- One of two identical rails that guide the jaws of a parallel gripper; 4,000 a year.
- Datum: the gripper's mid-length and middle plane, z up from the jaws; mm.
- Rollers: 6 mm, crossed at ±45°, centred on y 12, z 11.5. The worst one presses with about 1,450 N.
- Two cages, 40 long; their middles travel from 29.4 to 40.6 either side of the middle. They must not creep further.
- Jaws: sides at y 11.6, outer ends reaching x ±70. The gap beside them must stay under 1 mm (IP40).
- Housing: shoulder at y 24, ceiling at z 17, M3 threads at y 20, x ±27, ±41, ±55; a 3 mm dowel at (48, 20) stands 2.5 out of the ceiling.
- Preload: behind one of the two rails the shoulder stands 0.3 further back, at y 24.3. There six M4 set screws at z 11.5, x ±11, ±33, ±55 press on the rail's back and set it against the rollers.
- End stops: M3 screws at y 19, z 9.2 in both ends.
- Cover strip below, at z 6: M4 screws at y 20, x −16, 0, 16. It ties both rails together.

Rollers pressing with 1,450 N need a hard raceway, while the many threads are better cut in soft steel. So the rail is 100Cr6 bar, grooved, drilled and tapped soft. Only the raceway is then induction hardened, and the rail is ground.

- **Section:** 11.6 × 11 mm, filling the space from y 12.4 to the shoulder at y 24. That leaves 0.8 mm beside the jaw, and 0.3 mm behind the preloaded rail, so that it can be set both ways.
- **Length:** 140 mm, so the end stops stand exactly where the open jaws end.
- **Raceway:** a 90° vee with a relief slot at its apex for the grinding wheel. Between the slot and the M4 threads 1.5 mm of steel remains.
- **Cages:** holes for 2 mm pins at x ±8.2 and ±61.8 stop a cage 0.2 mm beyond each end of its travel, and push it back if it has crept.
- **Position:** a 3.2 mm notch, open at the back, drops over the dowel. It sets the rail lengthwise but leaves it free to move sideways for preload.

The model, in CadQuery:

```python
"""Rail."""

import math
import cadquery as cq

LEDGE_Z = 6
CHANNEL_Y = 24
CEILING_Z = 17
STROKE = 22.5
ROLLER_Y = 12
ROLLER_Z = 11.5
ROLLER_PITCH = 8
ROLLERS = 5
VEE, VEE_RELIEF_W, VEE_RELIEF = 4.26, 1, 0.2  # roller centre to the groove's apex; the slot there
GUIDE_GAP = 0.8
RAIL_LENGTH, RAIL_Y, RAIL_EDGE = 140, ROLLER_Y + GUIDE_GAP / 2, 0.3
RAIL_SCREW_Y, RAIL_SCREW_XS, RAIL_SINK = 20, (-55, -41, -27, 27, 41, 55), 3.3
RAIL_DOWEL_X = 48
RAIL_NOTCH_W = 3.2
RAIL_NOTCH_H = 3.2
RAIL_NOTCH_Y = 18
END_SCREW_Y, END_SCREW_Z, END_THREAD = 19, 9.2, 5
JAW_LENGTH = STROKE + 25
CAGE_LENGTH, CAGE_HOME = ROLLERS * ROLLER_PITCH, (JAW_LENGTH + STROKE / 2) / 2  # a cage's middle when the jaws are shut; it moves half as far as its jaw
CAGE_PIN_D, CAGE_PIN_LENGTH, CAGE_PIN_Y, CAGE_PIN_GAP = 2, 8, ROLLER_Y - 0.8, 0.2  # a pin at each end of its way pushes back a cage that has crept
CAGE_PIN_REACH = (CAGE_LENGTH + CAGE_PIN_D) / 2 + CAGE_PIN_GAP
CAGE_PIN_XS = [s * x for s in (-1, 1) for x in (CAGE_HOME - CAGE_PIN_REACH, CAGE_HOME + STROKE / 2 + CAGE_PIN_REACH)]
TIE_Y = 20
TIE_XS = (-16, 0, 16)
THREADS = {2.5: (0.45, 2.05), 3: (0.5, 2.5), 4: (0.7, 3.3), 5: (0.8, 4.2), 6: (1, 5)}  # pitch, tap drill
CLEARANCE = {2.5: 2.9, 3: 3.4, 4: 4.5}
DRILL_POINT = 140
LEAD_IN = 0.3


def turned(profile):
    """A solid of revolution about Z through (radius, z)."""
    return cq.Workplane("XZ").polyline(profile).close().revolve(360, (0, 0, 0), (0, 1, 0))


def drill_depth(size, thread):
    """A blind tapped hole is drilled two pitches past its thread."""
    return thread + 2 * THREADS[size][0]


def point_length(d, angle=DRILL_POINT):
    return d / 2 * math.tan(math.radians(90 - angle / 2))


def tapped_hole(size, thread, through=False, point=DRILL_POINT):
    """Down from z = 0: lead-in, thread, and the tap drill's end."""
    r, core, depth = size / 2, THREADS[size][1] / 2, drill_depth(size, thread)
    end = [(0, -thread)] if through else [(core, -thread), (core, -depth), (0, -depth - point_length(2 * core, point))]
    return turned([(0, 0), (r + LEAD_IN, 0), (r, -LEAD_IN), (r, -thread), *end])


def vee_groove(toward):
    """The raceway's section in (y, z): a 90 degree vee whose apex lies toward +y or -y of the rollers, with its relief."""
    neck = VEE - VEE_RELIEF_W / 2
    half = [(0, VEE), (neck, VEE_RELIEF_W / 2), (VEE + VEE_RELIEF, VEE_RELIEF_W / 2)]
    return [(ROLLER_Y + toward * d, ROLLER_Z + h) for d, h in half] + [(ROLLER_Y + toward * d, ROLLER_Z - h) for d, h in reversed(half)]


groove = cq.Workplane("YZ").polyline(vee_groove(1)).close().extrude(RAIL_LENGTH / 2, both=True)
notch = (
    cq.Workplane("XY", origin=(RAIL_DOWEL_X, RAIL_NOTCH_Y, CEILING_Z - RAIL_NOTCH_H))
    .box(RAIL_NOTCH_W, CHANNEL_Y - RAIL_NOTCH_Y, RAIL_NOTCH_H + 4, centered=(True, False, False))
    .edges("|Y")
    .fillet(1.5)
)

rail = (
    cq.Workplane("XY", origin=(0, RAIL_Y, LEDGE_Z))
    .box(RAIL_LENGTH, CHANNEL_Y - RAIL_Y, CEILING_Z - LEDGE_Z, centered=(True, False, False))
    .edges("|X and >Y")
    .chamfer(RAIL_EDGE)
    .cut(groove)
    .faces("<Z")
    .workplane(origin=(0, RAIL_SCREW_Y, LEDGE_Z))
    .pushPoints([(x, 0) for x in RAIL_SCREW_XS])
    .cboreHole(CLEARANCE[3], 6, RAIL_SINK)
)

tie_hole = tapped_hole(4, CEILING_Z - LEDGE_Z, through=True).rotate((0, 0, 0), (1, 0, 0), 180)
for x in TIE_XS:
    rail = rail.cut(tie_hole.translate((x, TIE_Y, LEDGE_Z)))

rail = rail.cut(notch)

for s in (-1, 1):
    end_hole = tapped_hole(3, END_THREAD).rotate((0, 0, 0), (0, 1, 0), s * 90)
    rail = rail.cut(end_hole.translate((s * RAIL_LENGTH / 2, END_SCREW_Y, END_SCREW_Z)))

r = CAGE_PIN_D / 2
pin_hole = turned(
    [(0, 0), (r, 0), (r, CAGE_PIN_LENGTH), (0, CAGE_PIN_LENGTH + point_length(CAGE_PIN_D))]
).rotate((0, 0, 0), (1, 0, 0), -90)
for x in CAGE_PIN_XS:
    rail = rail.cut(pin_hole.translate((x, CAGE_PIN_Y, ROLLER_Z)))

result = rail
```
